Please design the end panel that closes a small sheet-metal housing on the back of a robot's rear body. One goes on the left and one on the right, 120 a year in all. Water pipes pass through the housing, so the damp air inside must be able to leave sideways, while stones and hose debris stay out.

The housing's skin is a bent 2 mm steel sheet. Seen from the side, with the body's rear wall as x = 0 and the skin's lower edge as z = 0, its outer face runs through (58, 0), (92, 34), (92, 151), (66, 177) and (0, 177), with 4 mm outside radii at the bends. Underneath, from the wall to that lower edge, the housing is open, and the pipes come up there. The panel covers the skin's cut end and also meets the rear wall. It carries no load beyond knocks, and sees rain, hose water and heat.

The outline copies the skin's outer face, 92 × 177 mm with 4 mm corners, so the panel covers the cut edge and a weld can run round it. Along the body's wall its edge is straight.

I cut it from 2 mm DC01, the skin's own thickness, so that both take the weld's heat alike. It is flat, which lets one laser-cut blank serve both sides when turned over.

For the air I add two upright slots, 5 mm wide and 115 mm long, at x = 20 and 42. Together they open about 1,140 mm². Nothing thicker than 5 mm gets in through them; the open underside is beyond this panel's reach. Their round ends leave no sharp corners for a crack to start from, and they come out of the same laser cut as the outline.

CAD program (OpenSCAD, mm):

```openscad
// Tail side, drawn flat. The brief's x = 0 (the body's rear wall) is x = 310 here, and its z = 0 (the skin's lower edge) is y = 301.

$fn = 96;

PANEL = 2;
BOX_X = [2, 310];
TAIL_X = 402;
TAIL_TOP = 478;
TAIL_SHAPE = [[368, 301], [TAIL_X, 335], [TAIL_X, 452], [376, TAIL_TOP], [BOX_X[1], TAIL_TOP]];
TAIL_VENT_X = [330, 352];
TAIL_VENT_Z = [340, 450];
TAIL_VENT_W = 5;

CORNER_R = 2 * PANEL;
eps = 0.01;

// The tail's outline: square corners at the body, the others rounded.
module outline() {
    bottom = TAIL_SHAPE[0][1];
    run_out = BOX_X[1] - 3 * CORNER_R;

    difference() {
        offset(r = CORNER_R) offset(delta = -CORNER_R)
            polygon(concat([[run_out, TAIL_TOP], [run_out, bottom]], TAIL_SHAPE));
        // The rounded run-out ahead of the body's rear wall
        translate([run_out - 1, bottom - 1])
            square([BOX_X[1] - run_out + 1, TAIL_TOP - bottom + 2]);
    }
}

module vent() {
    hull()
        for (z = TAIL_VENT_Z)
            translate([0, z, -eps])
                cylinder(h = PANEL + 2 * eps, d = TAIL_VENT_W);
}

difference() {
    linear_extrude(PANEL) outline();
    for (x = TAIL_VENT_X)
        translate([x, 0, 0]) vent();
}
```
